- Holds the inductive switch that tells a robot's controller that the arm is fully up.
- It fits on the front face of a 20 mm aluminium plate, beside the notch through which the arm runs. Datum: the notch's edge, and the plate's mid-height.
- The plate has two M5 threads at mid-height, 9 and 25 mm from the edge.
- The switch is 18 mm thick. Its two M3 x 25 screws stand one above the other, 10.5 mm apart, centred 29 mm above mid-height and 21.5 mm from the edge.
- The arm's steel tab passes 5 mm beyond the edge.
- Below the plate a rack runs by, its teeth 15 mm from the edge.
- Load: shaking only. One per robot, 60 a year.

Hardly any force acts here, so the positions shape the piece. The bar is 34 mm wide, which puts both M5 screws 9 mm from its edges. Its inner side lies flush with the notch, 5 mm from the passing tab.

The thickness is 12 mm. The M3 screws, after 18 mm of switch, still find 7 mm of thread.

The bar runs from 10 mm below mid-height, flush with the plate's underside, to 40 mm above it. That holds all four screws and weighs 53 g. Any more length would carry nothing: a bar of 410 mm would weigh 285 g, and below the plate it would have to narrow to a stem 13 mm wide, which would pass the rack's teeth with only 2 mm to spare.

It is milled from 6061 flat bar in one set-up, since all holes come from the front, and then anodised.

CAD program (CadQuery, mm):

```python
"""Switch bar. The notch's edge lies at x = -125 with the notch toward +x, the plate's mid-height at z = 839, and its front face at y = 0."""

import cadquery as cq


def row(middle, count, pitch):
    return [middle + (k - (count - 1) / 2) * pitch for k in range(count)]


def grid(us, vs):
    return [(u, v) for u in us for v in vs]


CLEARANCE = {3: 3.4, 4: 4.5, 5: 5.5, 6: 6.6, 8: 9, 10: 11, 12: 13.5, 20: 22}
GUIDES = {
    25: dict(width=23, height=22, waist=16.6, screw=6, hole=7, head=11, sink=9, top=40, gap=5.5, block=(104.6, 48), steel=78.6, holes=(50, 35), deep=8),
    20: dict(width=20, height=17.5, waist=14.6, screw=5, hole=6, head=9.5, sink=8.5, top=30, gap=4.6, block=(77.5, 44), steel=50.5, holes=(36, 32), deep=6),
}
FOOT_T = 19.5
PEDESTAL_H = 393.5
FLANGE_Z = FOOT_T + PEDESTAL_H
FLANGE_T = 14.5
PAD_T = 7.5
BEAM_Z = FLANGE_Z + FLANGE_T + PAD_T
BEAM_H = 160
BEAM_TOP = BEAM_Z + BEAM_H
SEAT_T = 6
TRAVERSE_RAIL_Z = BEAM_TOP + SEAT_T
CARRIAGE_Z = TRAVERSE_RAIL_Z + GUIDES[25]["top"]
CARRIAGE_T = 20.5
SWITCH_L = 28
SWITCH_HOLE_PITCH = 10.5
SWITCH_HOLE_IN = 4
SWITCH_GAP = 2.5
BASE_Z = CARRIAGE_Z + CARRIAGE_T
BASE_T = 11.5
MEMBER_Z = BASE_Z + BASE_T
MEMBER_H = 120
MEMBER_TOP = MEMBER_Z + MEMBER_H
CROSSWISE_RAIL_Z = MEMBER_TOP + SEAT_T
TAB_T = 3
ARM_X = -87
TUBE_SIZE = 60
SADDLE_Z = CROSSWISE_RAIL_Z + GUIDES[20]["top"]
SADDLE_T = 20
SADDLE_MID = SADDLE_Z + SADDLE_T / 2
NOTCH_LEFT = -125
BAR_T, BAR_W, BAR_FROM, BAR_TO, BAR_SCREW_XS = 12, 34, SADDLE_MID - 10, SADDLE_MID + 40, (-150, -134)  # from the plate's underside to just above the switch
ARM_SWITCH_Z = 868


def switch_holes(middle):
    return row(middle, 2, SWITCH_HOLE_PITCH)


ARM_SWITCH_X = ARM_X - TUBE_SIZE / 2 - TAB_T - SWITCH_GAP - SWITCH_L + SWITCH_HOLE_IN

right, left = NOTCH_LEFT, NOTCH_LEFT - BAR_W
bar = (
    cq.Workplane("XZ")
    .moveTo((left + right) / 2, (BAR_FROM + BAR_TO) / 2)
    .rect(BAR_W, BAR_TO - BAR_FROM)
    .extrude(BAR_T)
    .edges("|Y")
    .fillet(2)
    .pushPoints(grid(BAR_SCREW_XS, [SADDLE_MID]))
    .circle(CLEARANCE[5] / 2)
    .cutThruAll()
    .pushPoints(grid([ARM_SWITCH_X], switch_holes(ARM_SWITCH_Z)))
    .circle(3 / 2)
    .cutThruAll()
)

result = bar
```
